- Three of these carry a 6.5 kg pump on a laboratory bench and keep its vibration out of it.
- Each fits a 6.6 mm hole in a plate 4.5 mm thick, whose underside must stand 9 mm above the bench.
- Above the plate there is 13.7 mm of room, measured from its underside, and 9 mm of width, centred on the hole. The fan cowl, which limits the height, goes on after the foot; until then there is 28 mm, up to the end shield's rim.
- Worst load on one foot: 40 N.
- The pump gets lifted and slid about, so a foot mustn't drop out.
- It should go in by hand, without a screw or glue.
- 9,000 a year; splashes of oil or alcohol are possible.

Grip, damping and a fastening without screws can all come from one piece of rubber. NBR stands oil, and compression moulding suits a small round part at this volume.

The pad is 9 mm high and 16 mm across at the plate, narrowing a little to a rounded sole. Its flat area of about 90 mm² carries 40 N at some 0.4 MPa, which the rubber bears without bulging much.

Above the pad a 6.6 mm neck, 4.5 mm long, fills the hole in the plate. Over it sits a barb of 8.2 mm, wider than the hole by 0.8 mm all round, with a long taper on top. The fitter pushes the thin tail through, pulls it, and the barb snaps out. A tail short enough to stay under the fan cowl, 13.5 mm above the plate's underside, would be too short for that: when the barb's taper meets the hole, only 2 mm of it would stand out above the plate, too little for fingers. So the tail ends 25 mm above the underside, which gives some 13 mm to pull and stays 3 mm clear of the end shield. Once the foot is in, and before the cowl goes on, the tail is cut off about 10 mm above the underside, well within the 13.7 mm of room.

CAD program (CadQuery, mm):

```python
"""Foot."""

import cadquery as cq

CLEAR = {4: 4.5, 5: 5.5, 6: 6.6}
BRACKET_T = 4.5
FOOT_D = 16
FOOT_H = 9
TAIL_END = 25  # as moulded; cut off at about 10 once the foot is in

stem = CLEAR[6] / 2

# pulled through its hole by the tail until the barb snaps out
result = (
    cq.Workplane("XZ")
    .polyline([
        (0, -FOOT_H), (FOOT_D / 2 - 0.7, -FOOT_H), (FOOT_D / 2, 0), (stem, 0), (stem, BRACKET_T), (stem + 0.8, BRACKET_T),
        (stem + 0.8, BRACKET_T + 1), (2.8, BRACKET_T + 3.5), (2.7, TAIL_END), (0, TAIL_END),
    ])
    .close()
    .revolve(360, (0, 0, 0), (0, 1, 0))
    .faces("<Z").edges().fillet(2)
    .faces(">Z").edges().fillet(0.5)
)
```
